A 42 mm bore opens between the two cheeks of a robot's wrist, with an oil-filled gear chamber behind it; this part closes it and keeps a 6004 bearing in place. From the flat face round the bore, which is 50 mm across, the bearing's outer ring lies 16 mm down. A 24 mm washer and a screw head on the shaft's end stand 6.4 mm out toward the part and turn at up to 3,000 rpm. The mitre gear behind pushes outward with about 0.3 kN, and two M6 set screws reach the bore from opposite sides, 8 mm down. It has to come out again for service. Yearly need: 400.

Oil must stay in, thrust must go somewhere, and the turning screw head must not rub. One piece turned from C45 bar does all three.

The plug reaches 16 mm down and bears on the bearing's outer ring with a rim from 30 to 42 mm. Inside that rim it is hollow for 8 mm, which leaves 1.6 mm over the screw head. A groove 6.2 mm wide, centred 8 mm down, takes the points of the two set screws. They carry the 0.3 kN, so the plug needs no thread or flange screws of its own to hold it in.

Above the groove an O-ring of 1.5 mm cord seals the bore. Oil that creeps past the plug's lower land can still reach the set screws' holes, so their threads are set with locking compound. The 48 mm head, 4 mm thick, covers the bore's mouth. It lies flat on the face, so even with the screws backed off a puller finds only the 0.5 mm chamfer under its edge, too little to draw the plug for service. So the head has a blind M6 thread in its middle for a pulling screw: 6 mm of thread, drilled 9.5 mm deep with the drill's point, which leaves 2.5 mm of the 12 mm of steel there to keep the oil in.

The part in CadQuery (millimetres):

```python
"""Bearing plug. Takes the thrust of the centre shaft's mitre gear; two set screws enter its groove."""

import cadquery as cq

PLAY = 0.04  # off a spigot that slips into its bore
B6004 = (20, 42, 12)
CROTCH_X = -152
LAY_X = {"A5": -250, "A6": -225}  # where the bevel pairs turn the drives into the cheeks
BEVEL_BACK = 45
O_RINGS = {"Plug O-ring": (B6004[1], 1.5)}  # the bore that each seals, and its cord

PLUG_DEEP, PLUG_WAIST = CROTCH_X - LAY_X["A6"] - BEVEL_BACK - B6004[2], 38
PLUG_RING = -2.6

edge = 0.5  # chamfer of every outer corner that has room for it
bore, cord = O_RINGS["Plug O-ring"]
spigot = (bore - PLAY) / 2
groove = (bore - 1.6 * cord) / 2

profile = [
    (15 + edge, -PLUG_DEEP),
    (spigot - edge, -PLUG_DEEP),
    (spigot, -PLUG_DEEP + edge),
    (spigot, -11.1 - edge),
    (spigot - edge, -11.1),
    (PLUG_WAIST / 2, -11.1),
    (PLUG_WAIST / 2, -4.9),
    (spigot, -4.9),
    # the groove for the O-ring
    (spigot, PLUG_RING - 0.7 * cord),
    (groove, PLUG_RING - 0.7 * cord),
    (groove, PLUG_RING + 0.7 * cord),
    (spigot, PLUG_RING + 0.7 * cord),
    (spigot, 0),
    (24 - edge, 0),
    (24, edge),
    (24, 4 - edge),
    (24 - edge, 4),
    # blind M6 for a pulling screw: the thread, the drill's hole and the steel under the drill's point
    (3 + edge, 4),
    (3, 4 - edge),
    (3, -2),
    (2.5, -2),
    (2.5, -4),
    (0, -5.5),
    (0, -8),
    (15, -8),
    (15, -PLUG_DEEP + edge),
]

result = cq.Workplane("XZ").polyline(profile).close().revolve(360, (0, 0, 0), (0, 1, 0))
```
